- One of the two uprights of the innermost frame in a three-stage lifting mast. The fork carriage rolls inside it, and it rolls in the next rail outward.
- Datum: the rail's foot, at mid-depth; x forward.
- Carriage rollers: 107.7 x 31, two in this rail, 310 apart. The upper one rises to 2,235, and 10 further if the chains go slack. It must still be guided there. Each presses with up to 26 kN, with the load 50 mm off centre.
- Next rail outward: its middle lies 12 behind this one's. This rail carries two rollers that run in it, on welded stubs with 24.8 mm spigots. This side takes up to 9.6 kN m of tipping moment.
- Foot 105 above the floor; doorways are 2,700 high.
- Crossties are welded to the rear edge.
- Greased track, indoors. 300 a year.

The carriage roller sets the section: a rolled S355 channel, 140 x 52 with 15.9 mm walls. It measures 108.25 inside, so a 107.7 roller has 0.55 mm of play.

Pressure on the flange is 0.418 x √(26,000 x 206,000 / (27.5 x 53.85)), about 795 MPa. The steel's track bears 800, so the full sideways offset uses all of it.

Length comes from the slack-chain case. The roller can reach 2,245, and 40 mm more rail keeps it guided: 2,285 in all. The top then stands 2,390 above the floor.

Two 25 mm holes in the web locate the stubs, 12 behind the middle to suit the next rail. At 60 and 495 they are 435 apart, so the tipping moment puts 9.6 / 0.435 = 22 kN on each roller. The bar is sawn, drilled and broken by 0.3 mm at both ends.

The model, in CadQuery:

```python
"""Near inner rail."""

import cadquery as cq

SPIGOT_D = 25
EDGE_BREAK = 0.3  # on cut edges that a hand or a hose meets; flat blanks, sawn ends and notches are dressed by hand at the bench
RAIL_D, RAIL_W, RAIL_T = 140, 52, 25.4 * 5 / 8
STAGGER = 12
INNER_L = 2285
STAGE_ROLLERS = (60, 495)  # above the rail's foot


def channel(depth, width, wall):
    w = depth / 2
    return [(-w, 0), (w, 0), (w, width), (w - wall, width), (w - wall, wall), (wall - w, wall), (wall - w, width), (-w, width)]


def rail(length, x, heights):
    """With holes for its stubs."""
    stubs = cq.Workplane("XZ").pushPoints([(x, z) for z in heights]).circle(SPIGOT_D / 2).extrude(-RAIL_T)
    return (
        cq.Workplane("XY")
        .polyline(channel(RAIL_D, RAIL_W, RAIL_T))
        .close()
        .extrude(length)
        .faces("<Z or >Z")
        .edges()
        .chamfer(EDGE_BREAK)
        .cut(stubs)
    )


def make_near_inner_rail():
    return rail(INNER_L, -STAGGER, STAGE_ROLLERS)


result = make_near_inner_rail()
```
